- The hub at the centre of a track's front idler wheel; two per mower, 600 a year.
- Rim: a steel disc, 210 outside and 20 thick, centred on the hub's length. Its bore is made to suit the hub. The track's guide horns reach in to a radius of 85.
- Bearings: two sealed ball bearings, 20 × 47 × 14, whose inner rings are 17.75 wide and stand out equally on both sides.
- The inner rings' outer faces touch fork cheeks 64 mm apart. A tube between the rings, 38 mm at its widest, sets their distance, and an axle clamps the stack hard.
- Load: 4 kN radially when the track pulls in reverse.
- The wheel runs in mud and water.

The clamp must never reach the balls. I make the hub 60.25 mm wide, so that only the inner rings touch the cheeks, 1.875 mm proud at each end. One bearing seat is 14 deep and locates the wheel. The other is 14.5, so its bearing stops on the spacer tube and not on the shoulder.

The seats are 46.98 mm for a light press. The 40 mm bore between them leaves 3.5 mm shoulders and lets the 38 mm tube through.

S355 bar turns well and welds to the disc. The outside is 100 mm, well inside the horns. That puts 26.5 mm of steel between the disc's weld and the seats, but I don't count on it to keep them true: N7 allows 0.025 mm in all, and a weld right round the hub can shrink it by as much. So the seats are first turned 1 mm small, to 45.98 mm, and bored to size, in line with each other, after welding. The model shows them finished. The seats are masked when the wheel is painted.

The model, in FreeCAD:

```python
"""Idler hub."""

import FreeCAD as App
import Part
from FreeCAD import Vector

BEARING_D = 47
BEARING_W = 14
BEARING_RING_W = 17.75
BEARING_PROUD = (BEARING_RING_W - BEARING_W) / 2
BEARING_PRESS, BEARING_FLOAT = 0.02, 0.5  # N7; the second bearing stops on the spacer, short of its shoulder, so that the axle loads no balls
HUB_BORE = 40
IDLER_HUB_D = 100
FORK_GAP = 64
IDLER_HUB_W = FORK_GAP - 2 * BEARING_PROUD


def wheel_hub(outside, width, stock=0):
    """Half section of a hub with a bearing seat at each end, the lower one deeper; stock is what is left in the seats until it is welded."""
    seat, end = (BEARING_D - BEARING_PRESS) / 2, width / 2
    half = lambda depth: [(HUB_BORE / 2, end - depth), (seat - stock, end - depth), (seat - stock, end - 0.5 - stock), (seat + 0.5, end), (outside / 2 - 1, end), (outside / 2, end - 1)]
    return half(BEARING_W) + [(r, -z) for r, z in half(BEARING_W + BEARING_FLOAT)[::-1]]


profile = wheel_hub(IDLER_HUB_D, IDLER_HUB_W)

points = [Vector(r, 0, z) for r, z in profile]
section = Part.Face(Part.makePolygon(points + points[:1]))

result = section.revolve(Vector(0, 0, 0), Vector(0, 0, 1), 360)
Part.show(result)
```
